On an oil-filled underwater arm, this short piece joins a joint's turning output to the next member, whose face lies 18 mm further on. The output has a 70 mm spigot, 7 mm long to the fixed housing, with a 67 x 2 O-ring at its edge, and on a 52 mm circle eight M5 threads and three 6 mm dowels that stand 6 mm proud at 0, 135 and 225 degrees. The next member has a 68 mm pilot, 5 mm long, a 4 mm clocking dowel hole at 0 degrees, and eight holes for M5 screws, put in from its own side, on 83 mm. At worst, when a brake slips, it carries 580 N m of bending or 580 N m of torque; wires pass through the middle, oil stands half a bar above the sea, and eight are needed a year.

Both neighbours are centred by round spigots that need true, concentric seats, so I turn it from thick 6061 tube in two chuckings and hard anodise it.

A skirt of 70 mm bore drops over the spigot, with a 1 mm lead-in so that the O-ring isn't cut. Inside it an 8 mm web lies on the output, with eight 5.5 mm screw holes and three reamed 6.04 mm dowel holes. At 580 N m each dowel takes up to 7.4 kN, or 207 MPa on the web's holes, before the screws' friction is counted. Bending of 580 N m puts about 160 N on each millimetre of the web's rim, 8 mm outside the screws. At the screw circle that would make 278 MPa in a plain web of 6 mm and, if the screw heads gave no support, some 450 on average between the holes, while 6061-T6 yields at about 275. The heads help, but not surely by that much, so the web is 8 mm thick, which brings the 450 down to 253. Its screws are M5 x 16, and their heads would just touch a 5 mm pilot, so I ask the next member's designer to cut the pilot to 4 mm, which clears them by 1 mm.

The 68 mm bore beyond takes the pilot and gives the screw heads room. A flange of 94 x 8 mm carries the eight M5 threads, and a recess at its bore holds an O-ring. Against torque, with 6 kN in each screw and a friction of 0.15, this joint holds some 300 N m, and the other 280 would put 6.7 kN, or 540 MPa of shear, on a single 4 mm dowel. So the flange has three such dowels, at 0, 135 and 225 degrees on the 83 mm circle; each of them takes 2.2 kN, or 180 MPa. I ask the next member's designer for the two further holes, at 135 and 225 degrees, and to ream all three to 4.04 mm, as the dowels are pressed into my flange. In both members the three holes must lie within 0.01 mm of their true places, so that the dowels go in and share the load. The web's 36 mm hole passes the wires.

The part in OpenSCAD (millimetres):

```openscad
/* Neck. */

$fn = 192;

eps = 0.01;

function polar(r, angle) = [r * cos(angle), r * sin(angle)];
function bolt_circle(d, count, start = 0) =
    [for (k = [0 : count - 1]) polar(d / 2, start + 360 * k / count)];

CLEAR = 5.5;  // M5, ISO 273, medium
DRILL_POINT = 140;
LEAD_IN = 0.4;
RING_LEAD_IN = 1;
GLAND_WIDE = 2.1;
GLAND_DEEP = 1.15;
SPIGOT = 70;
SPIGOT_DEEP = 6;
FACE_PCD = 52;
FACE_BOLTS = 8;
FACE_SCREW = 5;
FACE_PLATE = 8;  // a web of 6 could yield between its holes
FACE_BORE = 36;
FACE_DOWEL = 6;
DOWEL_SLIP = 0.04;
FACE_DOWEL_HOLE = FACE_DOWEL + DOWEL_SLIP;
HALF_STEP = 180 / FACE_BOLTS;
FACE_HOLES = bolt_circle(FACE_PCD, FACE_BOLTS, HALF_STEP);
DOWEL_SPOTS = [for (angle = [0, 135, 225]) polar(FACE_PCD / 2, angle)];  // they fit one way only
CLOCK_PIN = 4;
CLOCK_DEEP = 5;
LINK_OD = 76;
LINK_BORE = 68;
LINK_FLANGE = 94;
LINK_FLANGE_THICK = 8;
LINK_PCD = 83;
NECK = 18;
LINK_HOLES = bolt_circle(LINK_PCD, 8, HALF_STEP);
LINK_CLOCK = [for (angle = [0, 135, 225]) polar(LINK_PCD / 2, angle)];  // these dowels clock the next member, and take the torque beyond the screws' friction

function xy(corner) = [corner[0], corner[1]];
function toward(from, to, distance) =
    xy(from) + (xy(to) - xy(from)) / norm(xy(to) - xy(from)) * distance;

// Revolves a half section about Z. A corner is [r, z], or [r, z, chamfer].
module turned(corners) {
    n = len(corners);
    points = [
        for (i = [0 : n - 1])
            let (corner = corners[i])
            for (other = len(corner) > 2 ? [corners[(i + n - 1) % n], corners[(i + 1) % n]] : [[]])
                len(corner) > 2 ? toward(corner, other, corner[2]) : corner
    ];
    rotate_extrude()
        polygon(points);
}

// Through holes at the spots, down from a face at z.
module drilled(z, spots, d, deep) {
    for (spot = spots)
        translate([spot[0], spot[1], z - deep - eps])
            cylinder(d = d, h = deep + 2 * eps);
}

// Blind holes at the spots, ending in a drill's point.
module reamed(z, spots, d, deep) {
    drill = d - 0.2;
    tip = deep + 1 + drill / 2 / tan(DRILL_POINT / 2);
    for (spot = spots)
        translate([spot[0], spot[1], z])
            rotate_extrude()
                polygon([
                    [0, eps], [d / 2, eps], [d / 2, -deep],
                    [drill / 2, -deep], [drill / 2, -deep - 1], [0, -tip]
                ]);
}

module link_tube(length) {
    r = LINK_OD / 2;
    bore = LINK_BORE / 2;
    flange = length - LINK_FLANGE_THICK;
    difference() {
        turned([
            [SPIGOT / 2, -SPIGOT_DEEP, RING_LEAD_IN],
            [r, -SPIGOT_DEEP, LEAD_IN],
            [r, flange],
            [LINK_FLANGE / 2, flange, LEAD_IN],
            [LINK_FLANGE / 2, length, LEAD_IN],
            [bore + GLAND_WIDE, length],
            [bore + GLAND_WIDE, length - GLAND_DEEP],
            [bore, length - GLAND_DEEP, LEAD_IN],
            [bore, FACE_PLATE],
            [FACE_BORE / 2, FACE_PLATE, LEAD_IN],
            [FACE_BORE / 2, 0, LEAD_IN],
            [SPIGOT / 2, 0]
        ]);
        drilled(FACE_PLATE, FACE_HOLES, CLEAR, FACE_PLATE);
        drilled(FACE_PLATE, DOWEL_SPOTS, FACE_DOWEL_HOLE, FACE_PLATE);
        drilled(length, LINK_HOLES, FACE_SCREW, LINK_FLANGE_THICK);
        reamed(length, LINK_CLOCK, CLOCK_PIN, CLOCK_DEEP);
    }
}

link_tube(NECK);
```
